- Passes motion from a motor's pinion to the wheel of a fingertip joint.
- Datum: its own fixed pin, a plain steel pin of 2 mm diameter, standing 1.2 mm above the pocket's floor.
- Pinion: steel, 12 teeth, module 0.3, 20°, profile shift +0.3, at 4.8 mm.
- Wheel: steel, 36 teeth, the same module and shift, at 8.4 mm on the opposite side.
- Both gears are 1 mm wide and start 0.15 mm above the floor. A cover closes the pocket 1.3 mm above it.
- Pocket: 7 mm across.
- The pinion turns at up to 13,700 rpm and gives 0.9 mN m at peak.
- PTFE grease, filled once.
- 1,000 a year.

There is no room for a rolling bearing in a pocket 1.3 mm high, so the gear itself has to be the bearing. That decides the material: phosphor bronze, which runs well on a steel pin and against steel teeth.

The centre distances give 20 teeth. A profile shift of -0.3 answers the neighbours' +0.3, and the tips come to 6.4 mm across, 0.3 mm clear of the pocket's wall.

The bore is 2.04 mm, for 0.04 mm of play. Each mesh pushes with 0.9 / 1.8 = 0.5 N, and both push the same way, so the pin carries 1 N on 2 x 1 mm: 0.5 MPa. At 13,700 x 12 / 20 = 8,220 rpm the bore slides at 0.86 m/s. Grease has to last under that, and a life test has to show it.

At 1 mm wide, the gear has 0.15 mm free on either face.

The model, in CadQuery:

```python
"""End idler."""

from math import acos, cos, degrees, pi, radians, sin, tan
import cadquery as cq

GEAR_W = 1
MODULE, PINION_Z, WHEEL_Z, IDLER_Z, END_IDLER_Z = 0.3, 12, 36, 26, 20
BACKLASH, SHIFT = 0.1, {PINION_Z: 0.3, WHEEL_Z: 0.3, IDLER_Z: -0.3, END_IDLER_Z: -0.3}  # in modules
SHAFT_D = 2
RUN = 0.04


def polar(r, angle):
    return r * cos(radians(angle)), r * sin(radians(angle))


def gear_outline(module, teeth):
    """Involute spur gear, 20 degrees, with a tooth on +X."""
    pitch, shift = module * teeth / 2, SHIFT.get(teeth, 0)
    base, root, tip = pitch * cos(radians(20)), pitch + (shift - 1.25) * module, pitch + (shift + 1) * module
    roll = lambda r: tan(acos(base / r)) - acos(base / r)
    half = lambda r: degrees((pi / 2 + 2 * shift * tan(radians(20)) - BACKLASH) / teeth + roll(pitch) - roll(max(r, base)))
    start = base if base > root + 0.2 * module else root
    outline = cq.Workplane("XY").moveTo(*polar(root, -half(root)))
    for k in range(teeth):
        point = lambda r, side, k=k: polar(r, 360 * k / teeth + side * half(r))
        if k > 0:
            outline = outline.lineTo(*point(root, -1))
        if start > root:
            outline = outline.lineTo(*point(start, -1))
        outline = (
            outline.threePointArc(point(pitch, -1), point(tip, -1))
            .lineTo(*point(tip, 1))
            .threePointArc(point(pitch, 1), point(start, 1))
        )
        if start > root:
            outline = outline.lineTo(*point(root, 1))
    return outline.close()


teeth = END_IDLER_Z
bore = SHAFT_D + RUN

result = (
    gear_outline(MODULE, teeth)
    .extrude(GEAR_W)
    .faces(">Z")
    .workplane(origin=(0, 0, GEAR_W))
    .hole(bore)
)
```
